- Carries three devices between the two frame rails of a snow rover.
- Datum: the charge controller's middle, at the rails' undersides. x is to the left, y to the rear, in mm.
- Rails: 25 wide, centred at x ±112.5, with M5 through-bolts at y ±67.
- Charge controller: 65 wide, 130 long, 240 g, with M4 threads in its base at y ±55.
- Compass in a cup 32 across, at x −80, y 23. Its M3 screws are at y 15 and 29, and it must keep its direction.
- Cable socket 28 by 44, at x 66, y 33, with M3 threads at y 17 and 49. A plug is pushed on from above.
- Free length: from 97 ahead to 108 behind.
- Shocks at every step, snow and melt water, −40 °C.
- One a year.

The compass settles the metal: it must not be magnetic, so the tray is aluminium, 2 mm 5052 sheet. It is cut by laser with all its holes and then bent twice.

It lies under the rails, 250 mm wide and 166 mm long, and the four rail bolts hold it. Between the rails the sheet would drum under the controller and give when the plug is pushed on. A lip along the front edge and another along the back, both turned down to a depth of 16 mm, stiffen it across that span. Turned down, they leave the top free for the devices.

The cup's two holes are unevenly spaced from its middle, so the compass fits its cup one way only. With those two alone the cup itself would still fit the tray both ways: turned half round, it meets the same two holes, 14 mm apart, and sits 2 mm further ahead with the compass pointing backwards. So the tray has a third hole, 3.4 mm across, at x −72, y 23, for a peg under the cup's base. The peg is asked of the cup's designer: 3 mm across and 1.5 mm long, 8 mm to the left of the cup's middle. A cup turned half round then stands on its peg and can't sit flat; without the peg, the hole keys nothing. Three windows with 8 mm corners take out weight and let water drain. The middle one, 48 by 90 mm, lies under the controller and leaves a seat all round its base.

The model, in build123d:

```python
"""Tray. Its origin lies under the charge controller's middle."""

from math import radians, tan
from build123d import *

THIN_T = 2
CLEAR = {2.5: 2.9, 3: 3.4, 4: 4.5, 5: 5.5, 8: 8.4, 12: 12.4, 16: 16.4}
TAIL_W = 250
RAIL = 25
CHARGER_Y = 297
CHARGER_SCREWS = 110
TRAY_Y, TRAY_BOLTS, TRAY_LIP = (214, 380), (230, 364), 16
TRAY_WINDOWS = ((0, 0, 48, 90), (-68, -38, 52, 60), (68, -38, 52, 60))  # from the tray's middle
CUP_AT = (-80, 320)
CUP_SCREWS = (-8, 6)  # from the cup's middle; uneven, so that the compass fits its cup one way only
CUP_PEG = (8, 0)  # from the cup's middle; takes the peg under the cup, so that the cup fits the tray one way only
ROOF_SOCKET_AT = (66, 330)
ROOF_SOCKET_SCREWS = 32
RAIL_X = (TAIL_W - RAIL) / 2
SIDES = (-1, 1)


def band(plane, edges, near, far):
    """The section of a sheet that lies between two offsets to the left of a line of straights and arcs."""
    def beside(edge, part, offset):
        return edge @ part + (edge % part).rotate(Axis.Z, 90) * offset

    with BuildSketch(plane) as section:
        with BuildLine():
            for offset in (near, far):
                for edge in edges:
                    start, middle, end = (beside(edge, part, offset) for part in (0, 0.5, 1))
                    Line(start, end) if edge.geom_type == GeomType.LINE else ThreePointArc(start, middle, end)
            Line(beside(edges[0], 0, near), beside(edges[0], 0, far))
            Line(beside(edges[-1], 1, near), beside(edges[-1], 1, far))
        make_face()
    return section.sketch


def rounded_line(corners, radius):
    """Straights through the corners, joined by arcs."""
    corners, edges = [Vector(*corner) for corner in corners], []
    start = corners[0]
    for before, corner, after in zip(corners, corners[1:], corners[2:]):
        into, out = (corner - before).normalized(), (after - corner).normalized()
        setback = radius * tan(radians(into.get_angle(out)) / 2)
        edges += [Edge.make_line(start, corner - into * setback), Edge.make_tangent_arc(corner - into * setback, into, corner + out * setback)]
        start = corner + out * setback
    return [*edges, Edge.make_line(start, corners[-1])]


def bent_section(plane, corners, thick):
    """A bent sheet about its middle line; the inside radius is one thickness."""
    return band(plane, rounded_line(corners, 1.5 * thick), -thick / 2, thick / 2)


def windows(rows):
    """Lightening holes (x, y, wide, long)."""
    with BuildSketch() as sketch:
        for x, y, wide, long in rows:
            with Locations((x, y)):
                RectangleRounded(wide, long, 8)
    return sketch.sketch


CHARGER_HOLES = [(0, end * CHARGER_SCREWS / 2) for end in SIDES]
ROOF_SOCKET_HOLES = [(0, end * ROOF_SOCKET_SCREWS / 2) for end in SIDES]
CUP_HOLES = [(0, y) for y in CUP_SCREWS]

front, back = TRAY_Y[0] - CHARGER_Y + THIN_T / 2, TRAY_Y[1] - CHARGER_Y - THIN_T / 2
with BuildPart() as tray:
    extrude(bent_section(Plane.YZ, [(front, -TRAY_LIP), (front, -THIN_T / 2), (back, -THIN_T / 2), (back, -TRAY_LIP)], THIN_T), TAIL_W / 2, both=True)
    for (x, y), holes, d in (((0, 0), [(side * RAIL_X, y) for side in SIDES for y in TRAY_BOLTS], 5), ((0, CHARGER_Y), CHARGER_HOLES, 4),
                             (CUP_AT, [*CUP_HOLES, CUP_PEG], 3), (ROOF_SOCKET_AT, ROOF_SOCKET_HOLES, 3)):
        with Locations((x, y - CHARGER_Y)), Locations(*holes):
            Hole(CLEAR[d] / 2)
    extrude(windows(TRAY_WINDOWS), -THIN_T, mode=Mode.SUBTRACT)

result = tray.part
```
